Two fingers open and shut the drain of a 500 mL flask by turning this part in a borosilicate barrel. Datum: where the vertical flow axis crosses the part's level axis.

- Barrel: 1:10 taper on diameter, 16 mm at the datum, end faces 20.5 mm either way, flow throats 3.5 mm.
- Drain 500 mL of water in 5 min under a head of 146 falling to 62 mm; shut fully at a quarter turn; show by eye which it is.
- Retaining spring at the small end: made for a 9 mm tail, its 0.9 mm wire hooks round an 8 mm diameter 31 mm from the datum and pulls outwards with 6 N. It must snap on and lift off by hand.
- Torque up to 200 N·mm.
- On the finger side, stay within 35 mm of the turning axis, clear of the receiver.
- Greased; solvents, acid, −40 to 200 °C. 400 a year.

Warmed from 20 to 200 °C, a PTFE plug would grow about 0.35 mm more than the barrel and ride 3.5 mm out of the taper. Borosilicate grows with it. The plug is tooled from rod with the handle fused on, then drilled from both sides, ground and lapped with its barrel.

The taper is 45 mm long and passes both barrel faces by 2 mm, so lapping leaves no step. A 2 mm cross bore passes about 0.7 × √(2 × 9.81 × 0.105) m/s × 3.14 mm² = 3.2 mL/s, or roughly 3 minutes.

The T handle is 48 mm across and lies in line with the bore: upright is open. It reaches 24 mm from the axis, and 200 N·mm takes about 5 N from each finger.

The groove in the 9 mm tail has a steep wall towards the tail's end, which holds the hook, and a ramp towards the barrel. The 10 mm stem carries 16 × 200 / (π × 10³) = 1 MPa in torsion.

CAD program (CadQuery, mm):

```python
"""Plug, with the datum at the origin. Its level axis stands along z here, handle up, and the cross bore lies along x."""

import cadquery as cq

TAPER = 0.1  # 1:10 on the diameter
SEAT_D = 16
CROSS_BORE = 2
FILM, BORE_BREAK = 0.01, 0.2  # grease between the lapped faces, and the cross bore's broken edges
TAPER_L, SHOULDER_L, STEM_D, HUB_D, HUB_X = 45, 4, 10, 16, 39.5
HANDLE_L, HANDLE_ROOT_D, HANDLE_TIP_D = 48, 12.5, 8
TAIL_D, TAIL_X, TAIL_ROUND = 9, -35.5, 1
GROOVE_X, GROOVE_D, GROOVE_RAMP = -31, 8, 2.5  # steep toward the tail's end, a ramp toward the barrel
GROOVE_ROOT_R, GROOVE_EDGE = 0.4, 0.1
WIRE = 0.9


def half_section(corners):
    """A face from the axis out through corners (r, z) and back; a third number rounds that corner."""
    start = (0, corners[0][1])
    sketch = cq.Sketch().polygon([start, *[c[:2] for c in corners], (0, corners[-1][1]), start])
    for r, z, radius in (c for c in corners if len(c) == 3):
        sketch = sketch.reset().vertices(cq.selectors.NearestToPointSelector((r, z, 0))).fillet(radius)
    return sketch.reset()


def turned(outside):
    """A round piece of glass about z."""
    return cq.Workplane("XZ").placeSketch(half_section(outside)).revolve(360, (0, 0, 0), (0, 1, 0))


def seat_r(x):
    """Radius of the stopcock's taper at x from the cross bore."""
    return (SEAT_D + TAPER * x) / 2


def plug_r(x):
    return seat_r(x) - FILM


GROOVE = [(TAIL_D / 2, GROOVE_X - WIRE / 2, GROOVE_EDGE), (GROOVE_D / 2, GROOVE_X - WIRE / 2, GROOVE_ROOT_R),
          (GROOVE_D / 2, GROOVE_X + WIRE / 2, 1), (TAIL_D / 2, GROOVE_X + GROOVE_RAMP)]


def plug_spindle():
    """Tail, groove, taper, stem and hub."""
    small, large = [(plug_r(x), x) for x in (-TAPER_L / 2, TAPER_L / 2)]
    hub = cq.Workplane("XY").sphere(HUB_D / 2).rotate((0, 0, 0), (0, 0, 1), 90).translate((0, 0, HUB_X))
    neck_z = HUB_X - ((HUB_D / 2) ** 2 - (STEM_D / 2) ** 2) ** 0.5  # where the stem meets the hub
    return (
        turned([(TAIL_D / 2, TAIL_X, TAIL_ROUND), *GROOVE, (TAIL_D / 2, -TAPER_L / 2, 1), (*small, 0.5), (*large, 0.5),
                (STEM_D / 2, TAPER_L / 2 + SHOULDER_L, 4), (STEM_D / 2, HUB_X)])
        .union(hub)
        .edges(cq.selectors.BoxSelector((-STEM_D, -STEM_D, neck_z - 0.5), (STEM_D, STEM_D, neck_z + 0.5),
                                        boundingbox=True))
        .fillet(2)
    )


HANDLE_ARM = [(HANDLE_ROOT_D / 2, 0), (HANDLE_TIP_D / 2, HANDLE_L / 2, 2.5)]

plug = plug_spindle()
for side in (-1, 1):
    plug = plug.union(turned(HANDLE_ARM).rotate((0, 0, 0), (0, 1, 0), side * 90).translate((0, 0, HUB_X)))

bore_r, sink_r, mouth = CROSS_BORE / 2, CROSS_BORE / 2 + BORE_BREAK, plug_r(0)
cross_bore = turned([(sink_r, -SEAT_D), (sink_r, -mouth), (bore_r, BORE_BREAK - mouth),
                     (bore_r, mouth - BORE_BREAK), (sink_r, mouth), (sink_r, SEAT_D)])
plug = plug.cut(cross_bore.rotate((0, 0, 0), (0, 1, 0), 90))  # in line with the handle

result = plug
```
